- Keeps neighbouring rollers apart in a crossed roller bearing, where they would otherwise rub.
- Rollers: 36, each 6 mm across and 5.8 mm long, on an 85 mm circle, with axes that pass 7.38 mm apart. Each roller's axis stands at right angles to the next one's.
- One spacer goes into each of the 36 spaces: 360,000 a year.
- It travels in the square channel between two 90 degree grooves, whose opposite flanks are 6.0 mm apart.
- Spacers and rollers are fed in by turns through an 8.5 mm hole. The closed train needs a little slack for the last roller, but no spacer may topple, which takes over 4 mm.
- Load is only the push of the rollers, at up to about 33 rpm round the ring, in grease at up to 80 °C.

At 360,000 a year, with only a light push to carry, this is a moulded part. Acetal slides well on steel and stands the grease.

The body is a short round, 5.4 mm across and 3 mm long, which leaves 0.6 mm in the 6 mm channel. Each end has a hollow of 3.2 mm radius, 0.2 mm more than the roller's. The two hollows lie at right angles, as the rollers do, and their horns keep the spacer upright.

The web between them sets the slack. At 1.33 mm, each space keeps 7.38 − 6 − 1.33 = 0.05 mm, or 1.8 mm in the whole train. That lets the last roller in and stays well under the 4 mm at which a spacer could topple.

A 1.5 mm hole through the web holds grease. The mould parts in the middle, with 1 degree of draft each way, and both hollows open along the mould's travel, so it needs no slides.

The model, in CadQuery:

```python
"""Spacer. Two hollows at right angles cradle the rollers; the hole holds grease."""

import cadquery as cq

DRAFT = 1  # degrees, each way from the parting in the middle
ROLLER_D = 6
SPACER_D, SPACER_L, SPACER_WEB, SPACER_HOLE, SPACER_PLAY = 5.4, 3, 1.33, 1.5, 0.2

hollow = ROLLER_D / 2 + SPACER_PLAY
upper = (
    cq.Workplane("XZ")
    .center(0, SPACER_WEB / 2 + hollow)
    .circle(hollow)
    .extrude(SPACER_D, both=True)
)
lower = (
    cq.Workplane("YZ")
    .center(0, -SPACER_WEB / 2 - hollow)
    .circle(hollow)
    .extrude(SPACER_D, both=True)
)
spacer = (
    cq.Workplane("XY")
    .circle(SPACER_D / 2)
    .extrude(SPACER_L / 2, both=True, taper=DRAFT)
    .faces(">Z")
    .workplane()
    .hole(SPACER_HOLE)
    .cut(upper)
    .cut(lower)
)

result = spacer
```
